The foot of a bench-mounted robot arm has a wiring room that is open at the bottom. We need a lid for it that comes off for service.

- Datum: the foot's sole, which stands on the bench, and its vertical axis. 0° is the cable socket.
- The lid lies in a round recess, Ø109 and 5 mm deep. The opening in the recess floor is Ø83.3.
- Four M3 threads in that floor, on Ø97 at 45°, 135°, 225° and 315°.
- A rubber gasket, 0.8 mm thick when squeezed, lies between floor and lid.
- Nothing may stand below the sole, screw heads included.
- Load: only the gasket's pressure. Indoors, with dust and splashes.
- 1,500 a year.

A flat disc does this job, so I laser cut it from 5052 sheet, which needs no tool, and tumble it to take off the burrs. At Ø108 it drops into the recess with 0.5 mm of play all round.

Thickness is a matter of stacking. The recess is 5 mm deep, the squeezed gasket takes 0.8 and an M3 button head 1.65. With 1.5 mm sheet the heads end 1.05 mm above the bench. A 3 mm sheet would push them 0.45 mm below the sole, and the foot would rock on them.

The four holes are 3.4 mm on Ø97. They leave 3.8 mm of metal to the rim, and they lie 4.8 mm outside a Ø84 gasket bore, so water that creeps past a screw still has gasket to cross.

The model, in CadQuery:

```python
"""Foot cover. z = 0 is its lower face, 2.7 mm above the foot's sole; z points up into the foot."""

import cadquery as cq

CLEAR = {2: 2.4, 2.5: 2.9, 3: 3.4, 4: 4.5, 5: 5.5, 6: 6.6, 8: 9}


def around(count, first=0):
    return [first + k * 360 / count for k in range(count)]


def screws(d, length, circle, angles):
    """A ring of screws: thread, length, bolt circle and angles."""
    return dict(d=d, length=length, circle=circle, angles=angles)


COVER_D = 108
COVER_T = 1.5
COVER_SCREWS = screws(3, 8, 97, around(4, 45))

cover = (
    cq.Workplane("XY")
    .circle(COVER_D / 2)
    .polarArray(COVER_SCREWS["circle"] / 2, COVER_SCREWS["angles"][0], 360, len(COVER_SCREWS["angles"]))
    .circle(CLEAR[COVER_SCREWS["d"]] / 2)
    .extrude(COVER_T)
)

result = cover
```
